Each cup tube in our egg lifter needs an air connection on top that joins it to a line running across the tubes. One design must serve all five tubes; 10,000 a year.

Datum: the centre of the tube's flat seat. The seat has a 9.2 mm hole, 3.1 deep, with a 9 × 1.5 O-ring in a groove around it, and 2.5 mm pilot holes 12 mm to each side along the tube.

The line's axis is 5.5 mm above the seat, square to the tube. On either side any of these may come:
- a soft hose cuff, bore 9.1 at the mouth and narrowing evenly to 8.5 at its inner end, which starts 7.5 mm from the centre and is 9 long;
- a soft cap, bore 9.2, starting at the same place;
- a rigid elbow with a 7 mm leg, 7 long, to be cemented in. Its shoulder stops 16 mm from the centre.

Vacuum is up to 20 kPa. Egg residue should be visible.

Since either side may take a hose, cap or elbow, both ports are alike and do two jobs. Outside, each is 9.5 mm with a 10.1 mm barb, which stretches the hose cuff by 14% (its bore is 8.83 mm there) and also grips the cap. Inside, the mouth is a 7.1 mm socket, 7 mm deep, for the cemented leg. The ports end 16 mm from the centre, where the elbow's shoulder lands.

Clear polycarbonate shows residue and takes solvent cement. At the ports the mould parts through their axis; beside them it steps down to the ears, which a flat parting would trap. Two side cores meet in the middle, so the cross bore narrows slightly inward.

A 9 mm spigot, 2.8 mm long, centres the tee in its seat, and the flat base squeezes the O-ring. Air rises through a 6.5 mm passage. Two ears, 2 mm thick, take 2.9 mm tapping screws on either side of the ring, so it is pressed evenly. A shallow recess in the top thins the roof over the bore from 2.6 to 1.8 mm. Beside the bore the 14 mm body is still about 3.6 mm thick, three times the ports' wall, and may sink or hold voids there. The mould must therefore be gated into the body, so that this mass can be packed.

The part in build123d (millimetres):

```python
"""Tee."""

from math import radians, tan
from build123d import *

DRAFT = 1  # degrees: middle of the cross bore; doubled in the air passage
CORE_DRAFT = 0.55  # degrees: sockets, and outside of the body
PORT_BORE = 6.5
ST_CLEAR = 3.2
TEE_D, TEE_H, TEE_AXIS = 14, 11.5, 5.5
TEE_SCREW_Y, TEE_EAR_D, TEE_EAR_H = 12, 9, 2
TEE_SPIGOT_D, TEE_SPIGOT_L = 9, 2.8
TEE_REACH, TEE_PORT_D, TEE_BARB_D, TEE_PORT_BORE = 16, 9.5, 10.1, 7.1
ELBOW_LEG_L = 7


def lean(length, angle=DRAFT):
    """What a drafted face gains over its length."""
    return length * tan(radians(angle))


def outline(points, plane=Plane.XZ, rounded=(), radius=0.5):
    """A closed sketch through the points, with the corners at the points in rounded filleted."""
    with BuildSketch(plane) as sketch:
        with BuildLine():
            Polyline(*points, close=True)
        make_face()
        if rounded:
            fillet([v for v in sketch.vertices() if any(abs(v.X - a) + abs(v.Y - b) < 1e-4 for a, b in rounded)], radius)
    return sketch.sketch


def discs(diameter, places, plane=Plane.XY, z=0):
    """A sketch of equal circles."""
    with BuildSketch(plane.offset(z)) as sketch:
        with Locations(*places):
            Circle(diameter / 2)
    return sketch.sketch


def tee_bore():
    """The cross bore; each mouth is the socket for an elbow."""
    half = [(TEE_REACH - ELBOW_LEG_L, TEE_PORT_BORE / 2), (TEE_REACH, TEE_PORT_BORE / 2 + lean(ELBOW_LEG_L, CORE_DRAFT)), (TEE_REACH, 0)]
    waist = (0, TEE_PORT_BORE / 2 - lean(TEE_REACH - ELBOW_LEG_L))
    with BuildPart() as bore:
        revolve(outline([waist, *half, *[(-x, r) for x, r in reversed(half)]], Plane.XY.offset(TEE_AXIS)), Axis((0, 0, TEE_AXIS), (1, 0, 0)))
    return bore.part


screws = [(0, -TEE_SCREW_Y), (0, TEE_SCREW_Y)]
port = [(TEE_REACH - 4.4, TEE_PORT_D / 2), (TEE_REACH - 4, TEE_BARB_D / 2), (TEE_REACH, TEE_PORT_D / 2 - 0.1), (TEE_REACH, 0)]
with BuildPart() as tee:
    shoulder = TEE_D / 2 - lean(TEE_H, CORE_DRAFT)
    revolve(outline([(0, -TEE_SPIGOT_L), (TEE_SPIGOT_D / 2 - 0.3, -TEE_SPIGOT_L), (TEE_SPIGOT_D / 2, 0.4 - TEE_SPIGOT_L), (TEE_SPIGOT_D / 2, 0), (TEE_D / 2, 0),
                     (shoulder, TEE_H - 0.5), (shoulder - 0.5, TEE_H), (0, TEE_H)]), Axis.Z)
    with BuildSketch():
        SlotCenterToCenter(2 * TEE_SCREW_Y, TEE_EAR_D, rotation=90)
    extrude(amount=TEE_EAR_H)
    revolve(outline(port + [(-x, r) for x, r in reversed(port)], Plane.XY.offset(TEE_AXIS)), Axis((0, 0, TEE_AXIS), (1, 0, 0)))
    add(tee_bore(), mode=Mode.SUBTRACT)
    extrude(discs(PORT_BORE, [(0, 0)], z=-TEE_SPIGOT_L), TEE_SPIGOT_L + TEE_AXIS, taper=2 * DRAFT, mode=Mode.SUBTRACT)
    extrude(discs(TEE_D - 4, [(0, 0)], z=TEE_H), -0.8, mode=Mode.SUBTRACT)
    extrude(discs(ST_CLEAR, screws), TEE_EAR_H, mode=Mode.SUBTRACT)

result = tee.part
```
